- Clamps the outer races of a ball screw's thrust bearings and keeps their grease away from a toothed belt.
- Datum: the rear face of the bearings. Outer race: 52 mm outside; nothing that stands still may touch it inside 45 mm.
- Housing: aluminium, with an M56 x 1.5 internal thread that ends 12 mm behind the datum.
- Shaft seal to be carried: 45 mm outside, 7 mm wide. It runs on a turning sleeve of 32 mm.
- A turning locknut, 38 mm across, begins 13 mm behind the datum.
- Takes up to 6.4 kN of thrust when the actuator pushes.
- Must be tightened from behind, before the locknut is there.
- 500 a year.

Thread, clamping face and seal seat all want the same axis, so this is a turned part, in C45 and blackened.

It is 12 mm long and ends flush with the housing, 1 mm short of the turning locknut. The front face presses on the race between about 46 and 51 mm: 6,400 N over 380 mm² is 17 MPa. With chamfers of 1 mm, some 10 mm of thread engage.

The seal is pressed in from the bearing side, into a 45 mm pocket 7.5 mm deep. Behind it a lip, 4.5 mm thick, closes down to 35 mm and keeps the seal from walking out toward the belt, with 1.5 mm of air round the sleeve.

Hexagon flats would have no room in the housing. Four holes for a face spanner do the job, 4 mm wide and 3 mm deep, on a 46 mm circle. Thread locker secures the ring.

The model, in OpenSCAD:

```openscad
// Retainer ring. Clamps the outer rings, with thread locker, and carries the seal that keeps grease off the belt.

$fn = 192;
eps = 0.01;

LEAD_IN = 0.5;
ABUTMENT_D = 45;
RETAINER_M = 56;
RETAINER_L = 12;
RETAINER_BORE = 35;
PIN_HOLE_D = 4;  // for a face spanner
PIN_HOLE_L = 3;
PIN_CIRCLE = 46;
SEAL_D = ABUTMENT_D;
SEAL_W = 7;
RETAINER_INSIDE = [[SEAL_D + 2 * LEAD_IN, 0], [SEAL_D, LEAD_IN], [SEAL_D, SEAL_W + LEAD_IN],
                   [RETAINER_BORE, SEAL_W + LEAD_IN], [RETAINER_BORE, RETAINER_L]];

function reverse(points) = [for (i = [len(points) - 1 : -1 : 0]) points[i]];

function shaft(d, z0, z1, edge) =
    [[d - 2 * edge, z0], [d, z0 + edge], [d, z1 - edge], [d - 2 * edge, z1]];

// The face that is revolved about z, from [diameter, z] points.
module half_section(outline) {
    polygon([for (p = outline) [p[0] / 2, p[1]]]);
}

module pin_holes() {
    for (a = [0 : 90 : 270])
        rotate([0, 0, a])
            translate([PIN_CIRCLE / 2, 0, RETAINER_L - PIN_HOLE_L])
                cylinder(d = PIN_HOLE_D, h = PIN_HOLE_L + eps);
}

module retainer() {
    difference() {
        rotate_extrude()
            half_section(concat(shaft(RETAINER_M, 0, RETAINER_L, 1), reverse(RETAINER_INSIDE)));
        pin_holes();
    }
}

retainer();
```
